A ball screw's nut turns to raise and lower a robot's tool, and a toothed belt turns the nut. We need the pulley on the nut, 1,500 a year.

Zero is the nut's lower end face, 43.5 mm across. A spigot of 24.96 mm stands 3 mm down from it, and six M3 threads, 8 mm deep, lie on a 34 mm circle. The belt is of the HTD 5M type, 9 mm wide with 68 teeth; its middle runs 5 mm below the face. On the motor sits a flanged pulley with 20 teeth, whose axis can be set from 98.5 to 102.5 mm away.

The nut must reach 3,400 rpm and the motor no more than 6,000. Within that, give the nut as much torque as you can. It sees 2.9 N m at the peak. The place is covered and dry.

Torque asks for many teeth and speed limits them: 6,000 / 3,400 × 20 = 35.3, so it gets 35. The motor then runs at 5,950 rpm, and the 68-tooth belt puts the axes 100.5 mm apart, in the middle of the range.

The pulley is sawn from toothed bar in 6061-T6, then faced, bored and reamed in one chucking in a lathe, so that its seat and bore run true to the teeth, and drilled; light metal keeps the spinning mass down. It is 10 mm wide for the 9 mm belt, which puts the belt's middle at the asked 5 mm. It has no flanges, as the motor's pulley already guides the belt.

The 25 mm bore centres on the spigot. Six M3 screws go through a 6 mm web, with their heads sunk in 6 mm counterbores, so nothing stands out below. At the peak each screw passes on 2.9 / 0.017 / 6 = 28 N, which friction carries. About 5 mm of metal stays between the counterbores and the tooth roots.

CAD program (CadQuery, mm):

```python
"""Lift pulley, drawn upside down: z = 0 is the face that bears on the nut's lower end, and +Z points down, away from the nut."""

import math
import cadquery as cq

CLEAR = {3: 3.4, 4: 4.5, 5: 5.5, 10: 12}
COUNTERBORE = {3: 6, 4: 8, 5: 9}
EDGE = 0.5
NUT_FACE_PCD = 34
NUT_SCREWS = 6
BELT_PITCH = 5
BELT_LAND = 0.57
GROOVE_D, GROOVE_DEPTH, GROOVE_FLARE, TIP_R = 3.1, 2.15, 6, 0.5  # of a pulley, the close form for positioning: round root, flanks that open by so many degrees, rounded tips
LIFT_BELT = dict(teeth=68, width=9, nut=35, motor=20, z=33.5)
PULLEY_MARGIN = 0.5
PULLEY_BORE = 25
PULLEY_WEB = 6


def polar(r, angle):
    return r * math.cos(math.radians(angle)), r * math.sin(math.radians(angle))


def lean(height, angle):
    return height * math.tan(math.radians(angle))


def pitch_r(teeth):
    return teeth * BELT_PITCH / (2 * math.pi)


def pulley_r(teeth):
    return pitch_r(teeth) - BELT_LAND


def pulley_face(belt):
    return belt["width"] + 2 * PULLEY_MARGIN


def root_r(teeth):
    """The circle on which the middles of the grooves' round roots lie."""
    return pulley_r(teeth) - GROOVE_DEPTH + GROOVE_D / 2


def pulley_body(teeth, face):
    """HTD 5M grooves: a round root, flared flanks, and a radius on every tip."""
    (out, across), mouth = polar(GROOVE_D / 2, 90 + GROOVE_FLARE), lean(GROOVE_DEPTH, GROOVE_FLARE)
    groove = (
        cq.Workplane("XY")
        .moveTo(out, across)
        .threePointArc((-GROOVE_D / 2, 0), (out, -across))
        .lineTo(out + GROOVE_DEPTH, -across - mouth)
        .lineTo(out + GROOVE_DEPTH, across + mouth)
        .close()
        .extrude(face)
        .val()
    )
    grooves = (
        cq.Workplane("XY")
        .polarArray(root_r(teeth), 0, 360, teeth)
        .eachpoint(lambda loc: groove.moved(loc))
    )
    return (
        cq.Workplane("XY")
        .circle(pulley_r(teeth))
        .extrude(face)
        .cut(grooves)
        .edges("|Z")
        .filter(lambda e: math.hypot(e.Center().x, e.Center().y) > root_r(teeth) + TIP_R)
        .fillet(TIP_R)
    )


belt = LIFT_BELT

pulley = (
    pulley_body(belt["nut"], pulley_face(belt))
    # the bore, with a lead-in
    .faces("<Z")
    .workplane(origin=(0, 0, 0))
    .cskHole(PULLEY_BORE, PULLEY_BORE + 2 * EDGE, 90)
    # the nut's screws
    .faces(">Z")
    .workplane(origin=(0, 0, 0))
    .polarArray(NUT_FACE_PCD / 2, 0, 360, NUT_SCREWS)
    .cboreHole(CLEAR[3], COUNTERBORE[3], pulley_face(belt) - PULLEY_WEB)
)

result = pulley
```
